- Slides inside a tube and passes a coil spring's push to a roller that hangs outside the tube on a cross pin.
- Datum: hip axis, Z up the tube, guide at its lowest working place.
- Tube: 26 mm bore, narrowed to 24 mm below z −40 and closed at z −44.8. Between z −15 and 15 a rib on one side reaches to 8.5 mm from the centre line.
- Runs on two plastic rings, 25.88 mm outside, 12 mm bore, 4 mm long, centred at z 35 and z −35.5. The lower one is held by a 12 × 1 mm circlip.
- Cross pin: 8 mm, at z 24.5, removable, locked by an M4 set screw from the upper end.
- Spring: 18 mm outside, 12.8 mm inside, resting on the upper ring.
- Stroke 13 mm. Load 362 N, met by the roller 25.5 mm off the centre line.
- Greased, a million strokes; 6,000 a year.

Apart from two cross holes, the guide's faces are round and share one axis, so it is turned, from 6061 aluminium to keep the moving mass low.

The offset load tilts it: 362 × 25.5 / 70.5 = 131 N on each ring. The bending peaks at the cross pin, 131 × 60 = 7,860 N mm. There the rod is 16 mm thick, and beside the 8 mm hole it sees about 67 MPa, far below yield.

Below the pin a 13 mm stem passes the tube's rib with 2 mm to spare. It is bored out to 10 mm for weight. A 2 mm cross hole at z −28 joins that bore to the space above the lower ring, so air isn't trapped in the closed end.

The upper ring sits against a shoulder at z 33 and the spring holds it there. The 12 mm nose runs on to z 40 and centres the spring. An M4 thread down the nose leads the set screw onto the pin.

The part in CadQuery (millimetres):

```python
"""Spring guide."""

from math import radians, tan
import cadquery as cq

LEAD_IN = 0.3
M4 = 4
ROLLER_REST = 24.5
SHAFT_LEAD = 0.6
DRILL_POINT = 140
SIDE_BORE = 8
PIN_D = SIDE_BORE
SLIPPER_T = 4
SLIPPER_SEAT = 12
SLIPPER_PLAY = 0.04
GUIDE_LOW, GUIDE_FOOT, GUIDE_BOSS_LOW, GUIDE_BOSS_HIGH, GUIDE_HIGH = -40.5, -33.5, 18.5, 33, 40
GUIDE_D, GUIDE_STEM_D, GUIDE_BORE, GUIDE_BORE_L, GUIDE_VENT_D, GUIDE_VENT_AT = 16, 13, 10, 56, 2, -28
CIRCLIP_GROOVE = 11.5
CIRCLIP_T = 1
CIRCLIP_PLAY = 0.1


def turned(profile):
    """A piece of revolution about Z through (diameter, z)."""
    return (
        cq.Workplane("XZ")
        .polyline([(d / 2, z) for d, z in profile])
        .close()
        .revolve(360, (0, 0), (0, 1))
    )


def drill_cone(diameter):
    return diameter / 2 / tan(radians(DRILL_POINT / 2))


CIRCLIP_HIGH = GUIDE_FOOT - SLIPPER_T - SLIPPER_PLAY
CIRCLIP_LOW = CIRCLIP_HIGH - CIRCLIP_T - CIRCLIP_PLAY

seat, bore_end = SLIPPER_SEAT - SLIPPER_PLAY, GUIDE_LOW + GUIDE_BORE_L
guide = turned([(GUIDE_BORE, GUIDE_LOW), (seat - 2 * LEAD_IN, GUIDE_LOW), (seat, GUIDE_LOW + LEAD_IN), (seat, CIRCLIP_LOW), (CIRCLIP_GROOVE, CIRCLIP_LOW),
                (CIRCLIP_GROOVE, CIRCLIP_HIGH), (seat, CIRCLIP_HIGH), (seat, GUIDE_FOOT), (GUIDE_STEM_D, GUIDE_FOOT),
                (GUIDE_STEM_D, GUIDE_BOSS_LOW - (GUIDE_D - GUIDE_STEM_D)), (GUIDE_D, GUIDE_BOSS_LOW), (GUIDE_D, GUIDE_BOSS_HIGH), (seat, GUIDE_BOSS_HIGH),
                (seat, GUIDE_HIGH - SHAFT_LEAD), (seat - 2 * SHAFT_LEAD, GUIDE_HIGH), (M4, GUIDE_HIGH), (M4, ROLLER_REST), (0, ROLLER_REST),
                (0, bore_end + drill_cone(GUIDE_BORE)), (GUIDE_BORE, bore_end)])
cross_holes = (
    cq.Workplane("YZ")
    .moveTo(0, ROLLER_REST).circle(PIN_D / 2)
    .moveTo(0, GUIDE_VENT_AT).circle(GUIDE_VENT_D / 2)
    .extrude(GUIDE_D, both=True)
)

result = guide.cut(cross_holes)
```
